Datum: x from the centre line, y back from the oven's front plane, z up from this part's underside.
- Floor of a countertop oven; carries all 64 kg.
- Four M12 feet: x ±145, y 86 and 508.
- Standing on it: front frame, screws at x ±125 and ±192, y 26; chamber leg, x ±120, y 376; motor stay, x ±40, y 536.
- 160 mm cooling fan at x 0, y 120, fixings 138.5 mm square; it draws air up through the floor, and fingers must stay out.
- Transformer: four M4 fixings, 122 × 85 mm, round x −10, y 470. Reactor: x 94 and 166, y 435.
- Upright neighbours, fixed at z 29: hinge brackets (M6), x ±207, y 45 and 120; cover supports, x ±207, y 482 and 525; back panel, y 548, x ±70.
- Filter guide below: x ±98, y 50 and 190.
- Warm, sometimes damp air. 1,500 a year.

Nearly everything in the oven stands on this part, so it is one tray: 2 mm galvanised steel, laser-cut and folded. That needs no special tools at 1,500 a year, and the zinc stands damp air.

The sides and rear turn up 40 mm. These rims give the upright neighbours a face to fix to, and they make the floor stiff. With all 628 N midway between feet 422 mm apart, the bending moment is 66 N·m. The tray's section modulus is about 1,950 mm³, so the stress is 34 MPa. A flat 2 mm sheet has 276 mm³ and would see 240 MPa, which this steel is not sure to stand.

The rear rim is a separate fold that stops 3 mm short of the side rims, so no corner needs welding.

Under the fan, thirteen slots 8 mm wide at 11 mm pitch let air in and stop a 12 mm finger. The foot holes are 13.5 mm, which gives the M12 bolts some play.

The part in CadQuery (millimetres):

```python
"""Base. Here z is up from the table that the oven stands on; this part's underside is at z 110."""

import cadquery as cq

SIDES = (1, -1)
THIN = 1
THICK = 2
PILOT, CLEAR = 3.3, 4.8  # holes for 4.2 sheet screws
DEPTH = 550
BOTTOM = 110
BASE_X, BASE_Y, BASE_RIM, RIM_HOLES = 207, 14, 150, 139
FLOOR, REAR = BOTTOM + THICK, DEPTH - 2 * THIN
FEET = [(s * 145, y) for s in SIDES for y in (86, 508)]
LEG_THREAD = 12
FAN_Y = 120
FAN = 160
FAN_HOLES = 138.5
FILTER_X = 85
STAY_Y = 526
CAVITY_END = 362
HINGE_BOLTS = (45, 120)


def grid(x, y, at):
    return [(at[0] + i * x / 2, at[1] + j * y / 2) for i in SIDES for j in SIDES]


UNITS = {  # what is bought, its size, its place
    "Transformer": ("high-voltage transformer 230 V to 2.2 kV and 3.3 V", (110, 105, 120), (-10, 470)),
    "Reactor": ("reactor choke 5 mH 2 A", (60, 55, 60), (130, 435)),
}


def unit_screws(name):
    _, (length, width, _), at = UNITS[name]
    return grid(length + 12, width - 20, at) if width > 60 else [(at[0] + s * (length / 2 + 6), at[1]) for s in SIDES]


SCREWS = {
    "frame": [(s * x, 26) for s in SIDES for x in (125, 192)],
    "chamber": [(s * 120, CAVITY_END + 14) for s in SIDES],
    "guide": [(s * (FILTER_X + 13), y) for s in SIDES for y in (50, 190)],
    "supports": [(y, RIM_HOLES) for y in (482, 525)],
    "stay foot": [(s * 40, STAY_Y + 10) for s in SIDES],
    "back": [(s * 70, RIM_HOLES) for s in SIDES],
}
STUDS = {
    "fan": grid(FAN_HOLES, FAN_HOLES, (0, FAN_Y)),
    "base units": unit_screws("Transformer") + unit_screws("Reactor"),
}


def floor_holes(d, points):
    return cq.Workplane("XY", origin=(0, 0, BOTTOM)).pushPoints(points).circle(d / 2).extrude(THICK)


def side_holes(d, points):
    """Holes through the right and the left rim, at (y, z)."""
    return cq.Workplane("YZ").pushPoints(points).circle(d / 2).extrude(BASE_X, both=True)


def back_holes(d, points):
    return cq.Workplane("XZ", origin=(0, REAR, 0)).pushPoints(points).circle(d / 2).extrude(THICK)


def grille(body, d, width, pitch, y0):
    """A round opening with bars that keep fingers out."""
    count = int((d - 2 * width) / 2 / pitch)
    for y in range(-count * pitch, count * pitch + 1, pitch):
        length = int((d ** 2 - 4 * y ** 2) ** 0.5)
        body = body.cut(cq.Workplane("XY", origin=(0, y0 + y, BOTTOM)).slot2D(length, width).extrude(THICK))
    return body


# floor with the side rims
pan_length = REAR - 2 * THICK - BASE_Y
pan = (
    cq.Workplane("XY", origin=(0, BASE_Y, BOTTOM))
    .box(2 * BASE_X, pan_length, BASE_RIM - BOTTOM, centered=(True, False, False))
    .edges("|Y and <Z").fillet(2 * THICK)
)
pan_inside = (
    cq.Workplane("XY", origin=(0, BASE_Y, FLOOR))
    .box(2 * (BASE_X - THICK), pan_length, BASE_RIM - FLOOR, centered=(True, False, False))
    .edges("|Y and <Z").fillet(THICK)
)

# rear rim
rim_width = 2 * (BASE_X - 2 * THICK - 1)
rim = (
    cq.Workplane("XY", origin=(0, REAR - 20, BOTTOM))
    .box(rim_width, 20, BASE_RIM - BOTTOM, centered=(True, False, False))
    .edges("|X and >Y and <Z").fillet(2 * THICK)
)
rim_inside = (
    cq.Workplane("XY", origin=(0, REAR - 20, FLOOR))
    .box(rim_width, 20 - THICK, BASE_RIM - FLOOR, centered=(True, False, False))
    .edges("|X and >Y and <Z").fillet(THICK)
)

base = pan.cut(pan_inside).union(rim.cut(rim_inside))
base = grille(base, FAN - 8, 8, 11, FAN_Y)
base = (
    base
    .cut(floor_holes(LEG_THREAD + 1.5, FEET))
    .cut(floor_holes(PILOT, SCREWS["guide"]))
    .cut(side_holes(PILOT, SCREWS["supports"]))
    .cut(back_holes(PILOT, SCREWS["back"]))
    .cut(floor_holes(CLEAR, SCREWS["frame"] + SCREWS["chamber"] + SCREWS["stay foot"]))
    .cut(side_holes(8.7, [(y, RIM_HOLES) for y in HINGE_BOLTS]))
    .cut(floor_holes(4, STUDS["fan"] + STUDS["base units"]))
)

result = base
```
